This member closes the front of a combat robot's welded frame and ties its two walking units together. One is needed a year.

Datum: the main tube's front end face, the floor and the middle plane.
- Main tube: 63.5 wide, 50.8 high, underside 10 mm above the floor; it butts on from behind.
- Two side brackets, 25.4 wide, sit on the member's ends, 73 mm apart, from 12.7 to 38.1 mm forward.
- A 12.7 mm rod crosses from side to side, 25.4 forward and 20.5 up.
- Two upright lugs, 7.94 thick and 35.6 apart, reach 36.6 forward and are brazed to this member. Their undersides rise from 37 mm up at the datum to 50 at the nose.
- Between them turns a 19.05 mm roller, 29.9 forward and 67.9 up.
- Stay 5 mm or more above this floor; in a stride the real one comes up by 4 mm.
- A landing puts 340 N on one bracket; the lugs carry the bite themselves.

The rod has to pass from side to side, so I use a hollow section lying across the robot: the rod runs down its bore and no wall needs a hole for it. Rectangular S355 tube, 38.1 x 63.5 with a 1.2 mm wall, is sawn to 73 mm and welds to the main tube and both brackets. The wall can be thin because only landing loads pass through it.

The lugs and roller need the top middle. A notch 51.8 mm wide takes the lugs' 51.5 mm span, and leaves 0.15 mm a side for the braze. It is 10.5 mm deep in the roof and front wall, which lets the roller dip into the hollow. At the rear it goes 38 mm down, to 32.5 mm above the floor, and so passes 4.5 mm below the lugs' roots. Its lower corners have a 4 mm radius. About 10.6 mm of full section stays at each end for the brackets. The underside is 7 mm up, which leaves 3 mm at the lowest point of a stride.

CAD program (CadQuery, mm):

```python
"""Cross tube. Lies along z, with its roof toward +y and its rear wall toward +x.

The origin is the tube's centre: 19.05 forward of the main tube's end face, 38.75 above the floor, on the middle plane.
"""

import cadquery as cq

TUBE_R = 4
CROSS_W, CROSS_H, CROSS_WALL, CROSS_LENGTH = 38.1, 63.5, 1.2, 73
CROSS_Z = 7
CROSS_TOP = CROSS_Z + CROSS_H
CROSS_NOTCH_DEPTH, CROSS_NOTCH_Z = 10.5, 32.5  # room for the lugs and the lift roller
LUG_T = 7.94
LUG_GAP = 35.6
LUG_SPAN = LUG_GAP + 2 * LUG_T
CROSS_NOTCH_W, CROSS_NOTCH_H = LUG_SPAN + 0.3, CROSS_TOP - CROSS_NOTCH_Z

bore = (
    cq.Workplane("XY")
    .box(CROSS_W - 2 * CROSS_WALL, CROSS_H - 2 * CROSS_WALL, CROSS_LENGTH)
    .edges("|Z")
    .fillet(TUBE_R - CROSS_WALL)
)
roof_notch = (
    cq.Workplane("XY")
    .box(CROSS_W + 2, 2 * CROSS_NOTCH_DEPTH, CROSS_NOTCH_W)
    .translate((0, CROSS_H / 2, 0))
)
rear_notch = (
    cq.Workplane("YZ", origin=(0, CROSS_H / 2, 0))
    .rect(2 * CROSS_NOTCH_H, CROSS_NOTCH_W)
    .extrude(CROSS_W)
    .edges("|X")
    .fillet(TUBE_R)
)

result = (
    cq.Workplane("XY")
    .box(CROSS_W, CROSS_H, CROSS_LENGTH)
    .edges("|Z")
    .fillet(TUBE_R)
    .cut(bore)
    .cut(roof_notch)
    .cut(rear_notch)
)
```
